Mains terminals in a power strip lie in an open box, and need a lid that shows the wiring but opens only with a tool. Datum: box centre, front face.

- Opening: x −25.2 to 31.4, y ±17.2. A notch 16.6 mm wide extends it to x −32, where the box's edge is 2 mm thick and has a small screwdriver slot.
- Hinge holes: 2.2 mm, through both side walls at x 28.0, 3.1 mm deep.
- Ledges 5 mm deep near x −21 support the lid.
- The terminal strip reaches to 2.2 mm below the face. In the notch, 17 mm of depth is free above the cable.
- The lid lies flush, snaps in without loose parts and opens at least 80°.
- Flame-retardant; 10,000 a year.

Clear PC V0, moulded in a polished tool, gives sight of the terminals and enough stretch for snaps. The top is 1.6 mm thick, which clears the terminal strip by 0.6 mm. A 1.2 mm rim reaches down to the ledges.

The hinge pips are 2 mm thick and 1 mm long. Slits under the top free the parts of the rim that carry them, so these spring inward during fitting while the top stays closed.

The latch is a U, 1.3 mm thick and 16 mm wide, hanging 12.3 mm into the notch. Both its legs bend, which keeps the force low: an estimated 5 N, to be tested. Its barb hooks 0.8 mm under the box's edge. The tab lies flush, so fingers find no hold but a screwdriver does.

The hinge axis lies 3.4 mm from the opening's end, and the lid's top comes to rest on that edge at 95°.

The part in OpenSCAD (millimetres):

```openscad
// Cover.

$fn = 96;
eps = 0.01;

SIDE = 45;
DRAFT = 0.5;
SHELL = 1.5;  // thickness of the rim at the latch end
PLATE = 2;
BOX_L = 68;
ROOM_X = [-25.2, 31.4];
ROOM_Y = 17.2;
BOX_FLOOR = -19.7;
COVER_T = 1.6;
COVER_RIM = 5;
RIM_T = 1.2;
COVER_GAP = 0.2;
COVER_OPEN = 95;
KNUCKLE_R = 3.1;
KNUCKLE_FLAT = 2.4;
PIP_D = 2;
PIP_L = 1;
SLIT_L = 11;
SLIT_Z = [-1, -2];
COVER_PIVOT = [ROOM_X[1] - KNUCKLE_R * tan(COVER_OPEN / 2), 0, -KNUCKLE_R];
COVER_X = [ROOM_X[0] + COVER_GAP, COVER_PIVOT[0] + KNUCKLE_FLAT];
COVER_Y = ROOM_Y - COVER_GAP;
SLIT_Y = COVER_Y - RIM_T - PIP_L;
LATCH_X = -29;
LATCH_Y = 8;
LATCH_Z = -10;
LATCH_R = 1;
LATCH_T = 1.3;
LATCH_BARB = 0.8;
NOTCH_X = -32;

function span(half, middle = 0) = [middle - half, middle + half];

// A block over these ranges, which narrows by its draft from the first z to the second.
module block(x, y, z, draft = DRAFT) {
    size = [abs(x[1] - x[0]), abs(y[1] - y[0])];
    height = abs(z[1] - z[0]);
    inset = 2 * height * tan(draft);
    translate([(x[0] + x[1]) / 2, (y[0] + y[1]) / 2, z[0]])
        mirror([0, 0, z[1] < z[0] ? 1 : 0])
            linear_extrude(height = height, slices = 1,
                           scale = [1 - inset / size[0], 1 - inset / size[1]])
                square(size, center = true);
}

// A hinge pin along y: ramped on the side of z that leads into its hole, square on the other.
module pip(side, lead, length = PIP_L) {
    difference() {
        translate([0, -side * eps, 0])
            rotate([-side * 90, 0, 0])
                cylinder(h = length + eps, d = PIP_D);
        rotate([90, 0, 90])
            linear_extrude(height = 2 * PIP_D, center = true)
                polygon([
                    [0, lead * (0.2 + length)],
                    [side * 2 * length, lead * (0.2 - length)],
                    [side * 2 * length, lead * (0.2 + length)],
                ]);
    }
}

// Frees an arm of the rim under the cover's closed top.
module hinge_slit(side) {
    block(span(SLIT_L, COVER_PIVOT[0]), [side * SLIT_Y, side * SIDE], SLIT_Z, draft = 0);
}

inner = LATCH_R;
outer = LATCH_R + LATCH_T;
catch = -PLATE - 0.2;
x = COVER_PIVOT[0];
z = COVER_PIVOT[2];

// a U spring with a barb; its tab lies flush, so that it takes a tool
root = COVER_X[0] - LATCH_X;
tip = NOTCH_X - LATCH_BARB - LATCH_X;

// points of the U's bend, from one angle to the other
function bend(r, from, to, steps = 48) = [
    for (i = [0:steps])
        let (a = from + (to - from) * i / steps)
            [r * cos(a), LATCH_Z + r * sin(a)]
];

module latch() {
    intersection() {
        translate([LATCH_X, 0, 0])
            rotate([90, 0, 0])
                linear_extrude(height = 2 * (LATCH_Y + eps), center = true)
                    polygon(concat(
                        [
                            [outer + 0.15, -COVER_T],
                            [root + eps, -COVER_T],
                            [root + eps, 0],
                            [inner + 0.15, 0],
                        ],
                        bend(inner, 0, -180),
                        [
                            [-inner - 0.2, 0],
                            [-outer - 0.15, 0],
                            [-outer - 0.2, catch],
                            [tip, catch],
                            [tip, z],
                            [-outer - 0.15, z - 2],
                        ],
                        bend(outer, -180, 0)
                    ));
        hull() {
            block(span(BOX_L), span(LATCH_Y), [z, BOX_FLOOR]);
            block(span(BOX_L), span(LATCH_Y), [z, eps], draft = 0);
        }
    }
}

module cover_profile() {
    translate([COVER_X[0], -COVER_RIM])
        square([x - COVER_X[0], COVER_RIM]);
    // the knuckle, with its flat
    intersection() {
        translate([x, z])
            circle(r = KNUCKLE_R);
        translate([x - 2 * KNUCKLE_R, z - 2 * KNUCKLE_R])
            square([2 * KNUCKLE_R + KNUCKLE_FLAT, 4 * KNUCKLE_R]);
    }
}

module cover() {
    difference() {
        rotate([90, 0, 0])
            linear_extrude(height = 2 * COVER_Y, center = true)
                cover_profile();
        block([COVER_X[0] + SHELL, BOX_L], span(COVER_Y - RIM_T), [-2 * KNUCKLE_R - eps, -COVER_T]);
        for (side = [-1, 1])
            hinge_slit(side);
    }
    for (side = [-1, 1])  // the pips stand on arms that spring in
        translate([x, side * COVER_Y, z])
            pip(side, -1);
}

union() {
    cover();
    latch();
}
```
